Round the back of a toy robot's left boot runs a strip of contrasting colour, made as its own piece so that the colour can change. The boot is two shells, 2.4 mm thick, that meet on an upright fore-and-aft plane and close round the strip.

Heights are from the floor and depths run back from the leg's axis. The shells leave a window from height 22.9 to 31.6 and from depth 20 right round the back. There the boot's outside is a rounded oblong that reaches back to about 32 mm, 28 mm outward of the plane and 24 mm inward. The room behind the wall is free for at least 5 mm.

The strip carries no load in play, but a child will pick at its edges, and it must not come out once the boot is closed. 100,000 are needed a year.

Since the boot's halves close round it, the strip needs no glue or screw, only a shoulder that reaches behind the wall. It is a U of coloured ABS, 7.5 mm high, that follows the boot's outline and stands 0.3 mm proud.

A flange on its inside, 1.1 mm thick, reaches 2 mm above the visible strip and 2 mm below it. More than 1 mm of it lies behind the boot's wall at both edges of the window. Its play to the wall's inside is 0.2 mm at the upper edge and about 0.1 mm at the lower, where the boot draws in faster than the strip. The lower edge needs the full 2 mm: a flange that reached only 0.3 mm further there would end 0.3 mm above the window's edge, with nothing behind the wall, and a child who picks there could lever the strip outward about its upper flange.

The visible part fills the wall's whole depth, so the strip is 4 mm thick in all. That is heavy for ABS, and sink marks are the price of a plain shape without a hollow.

The upper and lower edges taper by 0.7 degrees toward the back. The U's arms point forward, so it leaves the mould along that line.

CAD program (CadQuery, mm):

```python
"""Left heel band. In the solid, y is the height from the floor, z the depth behind the leg's axis, and -x points outward from the plane where the boot's halves meet.
HEEL_BAND gives depth before height, so in make_left_heel_band y0 and y1 are depths, z0 and z1 heights."""

import math
import cadquery as cq

DRAFT = 1.0
PIN_DRAFT = 0.7
OUTER, INNER = 0, 1
BOOT_WALL = 2.4
CALF = [(14, -24, 31, 26.5, 22.5), (25, -26.5, 32, 28, 24), (34, -29, 32.5, 29, 24.7), (43, -30.3, 34.5, 29, 25), (51, -30, 35, 28.5, 25), (58, -27.5, 32.5, 27.3, 24.4), (66, -20.5, 26.5, 25, 23), (73, -12, 17, 20, 19)]
CALF_FULL = (2.5, 2.25)
HEEL_BAND = (20.5, 45, 23.5, 31)


def tan(degrees):
    return math.tan(math.radians(degrees))


def arch(low, high, height, fullness, lean):
    """Poles of a convex arch from low to high. Fullness, for each flank: 2 an ellipse, 6 nearly square."""
    poles = []
    for t in (0, 1 / 3, *range(1, 12), 12 - 1 / 3, 12):
        c, s, n = -math.cos(math.pi * t / 12), abs(math.sin(math.pi * t / 12)), fullness[t > 6]
        r = (abs(c) ** n + s**n) ** (-1 / n)
        poles.append((math.copysign(1, c) if min(t, 12 - t) < 1 else r * c, r * s if 0 < t < 12 else 0))
    crown, half = (poles[6][1] + 4 * poles[7][1] + poles[8][1]) / 6, (high - low) / 2
    return [(low + half + u * (half - min(lean * height, 0.4 * half) * v), height * v / crown) for u, v in poles]


def curve(poles):
    """The cubic spline with these 15 poles and evenly spaced knots, drawn through its points at the knots."""
    p = [cq.Vector(*pole) for pole in poles]
    points = [
        p[0],
        p[1] * (1 / 4) + p[2] * (7 / 12) + p[3] * (1 / 6),
        *((p[k] + p[k + 1] * 4 + p[k + 2]) * (1 / 6) for k in range(2, 11)),
        p[11] * (1 / 6) + p[12] * (7 / 12) + p[13] * (1 / 4),
        p[14],
    ]
    tangents = [(p[1] - p[0]) * 3, (p[14] - p[13]) * 3]
    return cq.Edge.makeSpline(points, tangents=tangents, parameters=[float(k) for k in range(13)], scale=False)


def sculpt(rows, side, fullness, inset=0.0):
    """Half of a flowing body, standing on x = 0. A row: height from the floor, from and to in depth, the widths of its two halves.
    With an inset: the room inside."""
    start, end = rows

    def row_at(s):
        t = min(max((s - start[0]) / (end[0] - start[0]), 0), 1)
        return [a + t * (b - a) for a, b in zip(start, end)]

    way_out = -1 if side == OUTER else 1
    curves = []
    for s, lean_in in ((start[0] + inset, 1), (end[0] - inset, -1)):
        rolled = [(row_at(s + inset * math.sin(a / 20)), inset * math.cos(a / 20)) for a in range(-31, 32)]
        low, high, height = (way * (min if inset > 0 else max)(way * row[i] - d for row, d in rolled) for i, way in ((1, -1), (2, 1), (3 + side, 1)))
        steep = min(max(abs(a - b) for a, b in zip(row_at(s - 1)[1:3], row_at(s + 1)[1:3])) / 2, 3)
        poles = arch(low, high, height, fullness, tan(1.3 * DRAFT) * (1 + steep))
        curves.append(curve([(way_out * v, s + lean_in * tan(DRAFT) * v, u) for u, v in poles]))

    first, last = curves
    corners = [first.startPoint(), first.endPoint(), last.endPoint(), last.startPoint()]
    skin = cq.Face.makeRuledSurface(first, last)
    base = cq.Face.makeFromWires(cq.Wire.makePolygon(corners, close=True))
    ends = [cq.Face.makeFromWires(cq.Wire.assembleEdges([e, cq.Edge.makeLine(e.endPoint(), e.startPoint())])) for e in curves]
    return cq.Solid.makeSolid(cq.Shell.makeShell([skin, base, *ends]))


def prism(x0, x1, y0, y1, z0, z1, draft=DRAFT):
    """The rectangle, at its size on z0, drawn up to z1; it narrows by the draft on the way."""
    narrowing = 2 * (z1 - z0) * tan(draft)
    return (
        cq.Workplane("XY", origin=((x0 + x1) / 2, (y0 + y1) / 2, z0))
        .rect(x1 - x0, y1 - y0)
        .workplane(offset=z1 - z0)
        .rect(x1 - x0 - narrowing, y1 - y0 - narrowing)
        .loft(ruled=True)
    )


def heel_shell(inset):
    """The whole calf at the band's height, upright, with its back toward +z."""
    rows = [[low + share * (high - low) for low, high in zip(*CALF[1:3])] for share in (-1, 2)]
    outer, inner = (sculpt(rows, side, CALF_FULL, inset) for side in (OUTER, INNER))
    return cq.Workplane(obj=outer).union(cq.Workplane(obj=inner))


def make_left_heel_band():
    y0, y1, z0, z1 = HEEL_BAND
    band = prism(-40, 40, z0, z1, y0, y1, draft=PIN_DRAFT).intersect(heel_shell(-0.3))
    flange = prism(-40, 40, z0 - 2, z1 + 2, y0, y1, draft=PIN_DRAFT).intersect(heel_shell(BOOT_WALL + 0.2))  # behind the wall at both edges
    return band.union(flange).cut(heel_shell(BOOT_WALL + 1.3))


result = make_left_heel_band()
```
